Please design the lid of a small watertight radio box on a tracked robot.

The box's rim measures 172 × 64 mm with 10 mm corner radii, and has four M3 threads on 156 × 48 mm. Between rim and lid lies closed-cell foam, 1.5 mm thick, with 6.3 mm holes at the screws. It must end up at 1 mm all round, however hard someone tightens the screws.

A folded guard of 2 mm sheet rests on the lid and hangs down over the outer long side. One M4 screw holds it, 14 mm in from that side and 4 mm forward of the middle. Stones hit the guard, and no water may get in through its screw. The track runs 42 mm above the rim. Volume: 60.

Foam seals only at the right squeeze, so the screws mustn't decide it. Round each screw hole a 6 mm stop stands 1 mm below the lid's underside. It passes through the foam and lands on the rim, metal on metal.

The lid is milled from 6061, 9 mm thick. That depth lets the guard's M4 thread end blind, with 1 mm left under its hole, so no water comes through. It also sinks the M3 screw heads in 6 mm counterbores.

That 1 mm is there only if the M4 hole ends flat, as drawn. An ordinary 3.3 mm tap drill has a point 1 mm long, which would come out inside the box. So the drill stops short, and the end is milled flat at full width, 8 mm below the top.

Elsewhere the thickness isn't needed. A pocket of 142 × 41 mm from below leaves 2.5 mm and saves about 100 g. It is set 8 mm off centre, away from the outer side, so that a solid strip remains for the guard's thread. The top edge is rounded by 3 mm, and a notch 18 mm wide is cut into its outer edge.

The part in OpenSCAD (millimetres):

```openscad
// Radio lid: X rearward, -Y toward the outer side, Z up from the lid's underside; the box's rim lies at z = -1.

$fn = 96;
eps = 0.01;

PITCH = 0.7;  // M4, ISO 261 coarse
CLEAR = 3.4;  // M3, ISO 273 medium

function corners_of(w, h, x = 0, y = 0) =
    [for (c = [[-1, -1], [1, -1], [1, 1], [-1, 1]]) [x + c[0] * w / 2, y + c[1] * h / 2]];

RADIO_SIZE = [172, 64];
RADIO_LID_T = 9;
LID_SCREWS = corners_of(156, 48);
LID_NOTCH_X = 34;
GUARD_SCREW = [-4, -18];
FOAM_GAP = 1;

long = RADIO_SIZE[0];
deep = RADIO_SIZE[1];

module oblong(w, h, r, at = [0, 0]) {
    translate(at) offset(r = r) square([w - 2 * r, h - 2 * r], center = true);
}

// A plate with rounded corners and a fillet around its top edge.
module plate(w, h, t, r, edge) {
    hull()
        for (p = corners_of(w - 2 * r, h - 2 * r))
            translate(p) rotate_extrude() {
                square([r, t - edge]);
                square([r - edge, t]);
                translate([r - edge, t - edge]) intersection() {
                    circle(edge);
                    square(edge);
                }
            }
}

module pocket(z0, z1) {
    translate([0, 0, z0]) linear_extrude(z1 - z0) children();
}

module bore(d, z0, z1) {
    translate([0, 0, z0]) cylinder(d = d, h = z1 - z0);
}

// A blind thread, with its tap drill some spare pitches deeper.
module tapped(m, mouth, end, spare = 2) {
    bore(m, end, mouth + eps);
    bore(m - PITCH, end - spare * PITCH, mouth);
}

difference() {
    union() {
        plate(long, deep, RADIO_LID_T, 10, 3);
        // stops for the foam gasket
        for (p = LID_SCREWS)
            translate([p[0], p[1], -FOAM_GAP]) cylinder(d = 6, h = FOAM_GAP + 1);
    }

    pocket(RADIO_LID_T - 3.5, RADIO_LID_T + eps)
        oblong(18, 16, 3.5, [LID_NOTCH_X, -deep / 2]);
    pocket(-eps, RADIO_LID_T - 2.5)
        oblong(long - 30, 41, 7, [0, 8]);

    for (p = LID_SCREWS)
        translate(p) {
            bore(6, 5, RADIO_LID_T + eps);
            bore(CLEAR, -FOAM_GAP - eps, RADIO_LID_T);
        }

    translate(GUARD_SCREW) tapped(4, RADIO_LID_T, 2.4);
}
```
